- Spacer between the lower and upper frames of a welded steel pallet, which leaves openings for forks beside it.
- Two stand at the middle of the long sides and one at the pallet's centre.
- Lower and upper tubes are both 50 wide, with edges rounded to a 4 mm radius. The gap between them is 60 mm. Datum: the tubes' outer edge, at the block's middle.
- Fork openings begin 100 mm to either side.
- Worst load: 5 kN straight down, half of a full pallet on one block. Fork tips will knock against its ends.
- 180 a year.

Forks slide past both ends of this block, so the ends should be smooth and closed, while the back can stay open. A U bent from 3 mm S235 gives that. It is 183 mm long outside and 60 high, with two returns across the tubes.

The bends have a 6 mm outside radius, so a fork tip glances off instead of catching an edge. The front face sits 4 mm in from the tubes' edge and the returns end at 42 mm. The whole U then stands on the flat part of the 50 mm tubes, where a fillet weld fits.

The U stands by itself while it is tacked, and the welder can reach it from the open side. About 250 mm of sheet edge carries the load: 5,000 N on 750 mm² is 7 MPa, so 3 mm is chosen for knocks and welding, not for weight.

CAD program (OpenSCAD, mm):

```openscad
// Pallet side block.

$fn = 96;

PALLET_HIGH = [50, 40, 2];
POCKET_H = 60;
PALLET_T = 3;
SIDE_POCKET = [90, 500];
BLOCK_RETURN = 42;

BLOCK_INSET = 2 * PALLET_HIGH[2] + PALLET_T / 2;  // on the flat of the tubes
half = SIDE_POCKET[0];
eps = 0.01;

// Outline that is symmetric about x = 0, with its two upper corners rounded.
module outline(half, bottom, top, r) {
    hull() {
        for (side = [-1, 1])
            translate([side * (half - r), top - r]) circle(r);
        translate([-half, bottom]) square([2 * half, r]);
    }
}

// Section of sheet of thickness t along a middle line, with bends of inside radius r.
module bent(half, bottom, top, t, r) {
    difference() {
        outline(half + t / 2, bottom, top + t / 2, r + t);
        outline(half - t / 2, bottom - eps, top - t / 2, r);
    }
}

linear_extrude(height = POCKET_H, center = true)
    bent(half, -BLOCK_RETURN, -BLOCK_INSET, PALLET_T, PALLET_T);
```
